- Purpose: end wall of a welded oil tank that also holds the tank up, clear of the plate below.
- Datum: tank's middle on that plate; x outward along the tank, y across, z up.
- Tank body: 270 wide, ends at x = 550, floor underside at z = 18, top at z = 420.
- Plate below: M6 threads at x = 580, y = ±112. Keep within x = 610.
- Hand hole neck: 165 outside, centre at z = 170, with a 205 flange that stands out 28, and a cover 8 thick on it.
- Drain socket: 30 outside, centre at z = 38.
- The tank weighs about 150 kg full, shared by two ends.
- The tank is fixed after it has been welded and painted, with a key from above.
- 80 a year.

This wall can be its own foot. One sheet of 3 mm S235, 270 wide, rises from z = 0 to 420 and is bent outward at the bottom into a flange that ends at x = 600. The tank's floor then hangs 18 above the plate, and no separate feet have to be welded on.

Each end carries about 75 kg, 740 N, straight down through the upright sheet; across 270 × 3 that is under 1 MPa.

The flange has two 6.6 holes at y = ±112. The hand hole's flange reaches only 102.5 to each side, so a key comes straight down past it to both screws.

The openings are cut by laser in the flat, 165.2 and 30.2, an easy fit for the neck and socket welded into them. Between them 34 of sheet remains, and 52 stays on each side of the hand hole.

The part in FreeCAD (millimetres):

```python
"""Tank end."""

import math

import FreeCAD as App
import Part
from FreeCAD import Vector

X, Y, Z = Vector(1, 0, 0), Vector(0, 1, 0), Vector(0, 0, 1)
CLEAR = {2: 2.4, 2.5: 2.9, 3: 3.4, 4: 4.5, 5: 5.5, 6: 6.6, 8: 9, 10: 11, 12: 13.5, 16: 17.5, 20: 22, 24: 26}
OIL_TANK = (1100, 270, 420)
TANK_WALL = 3
TANK_SCREWS = [(x, y) for x in (580, -580) for y in (112, -112)]
TANK_HATCH_Z = 170
TANK_DRAIN_Z = 38
HATCH_D = 165
SOCKET_D = {20: 30, 32: 44}


(length, width, high), t = OIL_TANK, TANK_WALL
x0, x1 = length / 2, length / 2 + 50
inner, outer = t, 2 * t  # bend radii


def point(x, z):
    return Vector(x, -width / 2, z)


def bend(radius):
    """The quarter arc of the bend, from the upright wall to the foot."""
    cx, cz = x0 + outer, outer
    s = radius * math.sqrt(0.5)
    return Part.Arc(point(cx - radius, cz), point(cx - s, cz - s), point(cx, cz - radius)).toShape()


profile = Part.Wire([
    Part.makeLine(point(x0, high), point(x0, outer)),
    bend(outer),
    Part.makeLine(point(x0 + outer, 0), point(x1, 0)),
    Part.makeLine(point(x1, 0), point(x1, t)),
    Part.makeLine(point(x1, t), point(x0 + outer, t)),
    bend(inner),
    Part.makeLine(point(x0 + t, outer), point(x0 + t, high)),
    Part.makeLine(point(x0 + t, high), point(x0, high)),
])
end = Part.Face(profile).extrude(Y * width)

holes = [Part.makeCylinder(CLEAR[6] / 2, t + 2, Vector(x, y, -1), Z) for x, y in TANK_SCREWS[:2]]
for z, d in ((TANK_HATCH_Z, HATCH_D), (TANK_DRAIN_Z, SOCKET_D[20])):
    holes.append(Part.makeCylinder((d + 0.2) / 2, t + 2, Vector(x0 - 1, 0, z), X))

result = end.cut(holes)
Part.show(result)
```
